Each track frame of a cleaning crawler is two upright steel plates with a plastic chain guide standing midway between them. The part asked for here ties the plates together and carries the guide. Four share one guide.

- The plates' inner faces are 114 mm apart.
- An M10 x 25 bolt comes from outside at each end, through 8 mm of plate on one side and 10 mm on the other.
- The guide is 15 thick and centred between the plates. It has four 18.2 mm holes, 43 apart along the track and 62 apart in height.
- The guide must not shift sideways, and must go in from one side while the frame is open.
- Worst load: 1 kN across the middle of one piece.
- Sludge, sand and water.
- 192 a year.

With 192 a year and a round shape, this is bar work: bright stainless 316, 24 mm, turned and tapped at both ends.

One piece serves all four places. It is 24 thick up to the guide's near face and 18 from there on, so its shoulder stops the guide on one side only. Two are fitted one way and two the other, and the guide is held between opposite shoulders. The first two are set, the guide slides on, and the other two follow.

The M10 threads are 20 deep for bolts that reach 15 and 17 in, and leave 4 mm of wall in the thin end. With 1 kN in the middle of 114 mm the 18 mm section sees 28,500 / 573 = 50 MPa, taken as simply supported.

CAD program (CadQuery, mm):

```python
"""Frame spacer. Two face one way and two the other, so that their shoulders hold a chain guide between them."""

import cadquery as cq

GAP = 57  # from the chain's middle to each plate
SPACER_D = 24
SPACER_THIN_D = 18
SPACER_TAP = 20
GUIDE_T = 15
COARSE = {3: 0.5, 4: 0.7, 5: 0.8, 6: 1, 8: 1.25, 10: 1.5, 12: 1.75}
SIDES = ("<Z", ">Z")  # the spacer's two ends, along z


def tapped(work, d, depth):
    """A blind thread down from each current place, drilled three pitches deeper."""
    return work.cboreHole(d - COARSE[d], d, depth, depth + 3 * COARSE[d])


thick, thin, shoulder = SPACER_D / 2, SPACER_THIN_D / 2, -GUIDE_T / 2
spacer = (
    cq.Workplane("XY", origin=(0, 0, -GAP))
    .circle(thick)
    .extrude(GAP + shoulder)
    .edges("%CIRCLE")
    .chamfer(0.5)
    .faces(">Z")
    .workplane()
    .circle(thin)
    .extrude(GAP - shoulder)
    .faces(">Z")
    .edges()
    .chamfer(0.5)
)
for side in SIDES:
    spacer = tapped(spacer.faces(side).workplane(), 10, SPACER_TAP)

result = spacer
```
